An air gripper with a zinc housing is screwed down to a plate through two ears. Its housing splits through the middle of both ears, and each ear needs a lasting thread that is laid in before the halves close. Heights are from the mounting face.

- Screw: M6, from below, tightened to 6 N m and often undone.
- A locating sleeve, 9 mm outside and 4 mm long, stands half in the plate and half in this part.
- The ear has a 10.6 mm round hole from the mounting face up to a flat ledge at 4.3 mm. Above the ledge is a recess 11.3 mm wide and 13.6 mm long, with 4 mm corner radii and its roof at 7.8 mm.
- The screw must clamp the ear itself to the plate, whatever the tolerances.
- It must not turn with the screw.
- Indoor air; 10,000 a year.

The screw pulls about 6 / (0.2 × 0.006) = 5,000 N, again and again, so the thread belongs in steel. 303 stainless turns freely and needs no plating, and foot, sleeve seat and thread come from one chucking, so they run true to each other.

The flange sits on the ledge and the foot below it is 4.2 mm long. That stops it 0.1 mm short of the plate, so the pull always goes through the ear. The flange is 13 mm across and leaves about 36 mm² on the zinc, or 137 MPa.

Two flats, 11.2 mm apart, fit the 11.3 mm recess and take the torque. The foot is 10.62 mm, so the closing halves grip it by 0.02 mm and fix its place. Its 9 mm seat is 2 mm deep. The 0.8 mm wall round it only locates, as the M6 thread starts above and runs 5.2 mm to the top.

CAD program (FreeCAD, mm):

```python
"""Mounting nut. A flanged bush, its foot on Z = 0, with the centring sleeve's shouldered seat under the thread."""

import FreeCAD as App
import Part
from FreeCAD import Vector

MOUNT_D = 6
BUSH_D = 10.6
BUSH_GRIP = 0.02
NUT_CHAMFER = 0.1
FLANGE_D, FLANGE_AF, FLANGE_BOTTOM, FLANGE_TOP = 13, 11.2, 4.2, 7.2  # holds the ear down; its flats bear the screw's torque
SLEEVE_D = 9
SLEEVE_LENGTH = 4


def turned(*profile):
    """A solid of revolution about Z, from (radius, z) corners."""
    points = [Vector(r, 0, z) for r, z in profile]
    face = Part.Face(Part.makePolygon(points + points[:1]))
    return face.revolve(Vector(0, 0, 0), Vector(0, 0, 1), 360)


foot, flange, seat, thread, edge = (BUSH_D + BUSH_GRIP) / 2, FLANGE_D / 2, SLEEVE_D / 2, MOUNT_D / 2, NUT_CHAMFER
nut = turned((seat + edge, 0), (foot - edge, 0), (foot, edge), (foot, FLANGE_BOTTOM), (flange, FLANGE_BOTTOM), (flange, FLANGE_TOP),
             (thread + edge, FLANGE_TOP), (thread, FLANGE_TOP - edge), (thread, SLEEVE_LENGTH / 2), (seat, SLEEVE_LENGTH / 2), (seat, edge))
nut = nut.common(Part.makeBox(FLANGE_AF, 2 * FLANGE_D, FLANGE_TOP, Vector(-FLANGE_AF / 2, -FLANGE_D, 0)))

result = nut
Part.show(result)
```
